- Carries two pneumatic grippers back to back at the end of a robot arm.
- Datum: the grippers' common axis z, and the plane midway between them.
- Grippers: round bodies, 70 mm across. Each has three M4 screws on a 60 mm circle that reach 8 mm past its seat, and a hole and a slot for two 3 mm pins 29 mm from the axis, 120° apart, each midway between two screws. Either gripper may be turned to any angle about z.
- Support: a bar's end face, 57 mm from the axis. Two M6 screws enter 10.5 mm there, 13 mm apart in the middle plane. Two 3 mm dowels enter 7 mm, at z +7.5 and −7.5.
- Load: 12 kg in all, in any direction.
- Workshop air with some coolant.
- One per robot, 400 robots a year.

Two parallel seats and one square end call for a plain block, milled from 6061-T6 plate in three set-ups.

The thickness is 22 mm. The dowel holes in the end reach 9 mm from the middle plane, so this leaves 2 mm of metal outside them.

The M4 holes are drilled 11.5 mm deep from each side, more than half the thickness. Opposite holes would meet, so the two patterns are turned 25° apart, which puts neighbouring holes 13 mm from each other.

The plate is 70 mm wide and ends 35 mm past the axis, level with the gripper bodies. That makes it 92 mm long. The corners have a 4 mm radius.

The gripper pins sit in reamed holes 5 mm deep, so a gripper goes back in the same place after service.

CAD program (OpenSCAD, mm):

```openscad
// Gripper plate.

$fn = 96;

PITCH = [[2, 0.4], [3, 0.5], [4, 0.7], [5, 0.8], [6, 1], [8, 1.25]];
DRILL_POINT = 140;
DOWEL_D = 3;
PIN_L = 8;
BAR_L = 75;
// bolts: [count, m, length, circle, start]
BAR_BOLTS = [2, 6, 90, 13, 90];
BAR_DOWELS = [2, DOWEL_D, 14, 15, 0];
PLATE_T = 22;
PLATE_W = 70;
PLATE_L = 92;
GRIPPER_AT = 57;
GRIPPER_BOLTS = [3, 4, 25, 60, 60];
GRIPPER_PIN_R = 29;
GRIPPER_PIN_TURN = 120;  // two dowels, in a hole and a slot of the body
BAR_GRIP = 4.5;  // what the M6 screws clamp beyond the bar's far end
PLATE_CORNER = 4;
eps = 0.1;

// Places on a bolt circle, looking along +z.
module above(bolts) {
    for (k = [0 : bolts[0] - 1])
        rotate(bolts[4] + 360 * k / bolts[0])
            translate([bolts[3] / 2, 0, 0])
                children();
}

// Hole with its mouth at z = 0: d wide down to full, then core wide down to depth, with a drill point.
module drill(d, full, core, depth) {
    rotate_extrude()
        polygon([
            [0, eps],
            [d / 2, eps],
            [d / 2, -full],
            [core / 2, -full],
            [core / 2, -depth],
            [0, -depth - core / 2 / tan(DRILL_POINT / 2)]
        ]);
}

module tapped(m, engaged) {
    pitch = lookup(m, PITCH);
    depth = ceil(2 * (engaged + 1.5 * pitch)) / 2;
    drill(m, depth, m - pitch, depth + ceil(5 * pitch) / 2);
}

module reamed(d, depth) {
    drill(d, depth - 1, d - 0.2, depth);
}

module plate_end() {
    translate([-GRIPPER_AT, 0, 0])
        rotate([0, -90, 0])
            children();
}

module gripper_seats() {
    // upper
    translate([0, 0, PLATE_T / 2])
        rotate(55)
            children();
    // lower
    translate([0, 0, -PLATE_T / 2])
        rotate([180, 0, 150])
            children();
}

module gripper_plate_holes() {
    gripper_seats() {
        union() {
            for (a = [0, GRIPPER_PIN_TURN])
                rotate(a)
                    translate([GRIPPER_PIN_R, 0, 0])
                        reamed(DOWEL_D, PIN_L / 2 + 1);
            above(GRIPPER_BOLTS)
                tapped(GRIPPER_BOLTS[1], 8);
        }
    }
    plate_end() {
        above(BAR_BOLTS)
            tapped(BAR_BOLTS[1], BAR_BOLTS[2] - BAR_L - BAR_GRIP);
        above(BAR_DOWELS)
            reamed(BAR_DOWELS[1], 9);
    }
}

difference() {
    translate([PLATE_L / 2 - GRIPPER_AT, 0, 0])
        linear_extrude(PLATE_T, center = true)
            offset(r = PLATE_CORNER)
                offset(delta = -PLATE_CORNER)
                    square([PLATE_L, PLATE_W], center = true);
    gripper_plate_holes();
}
```
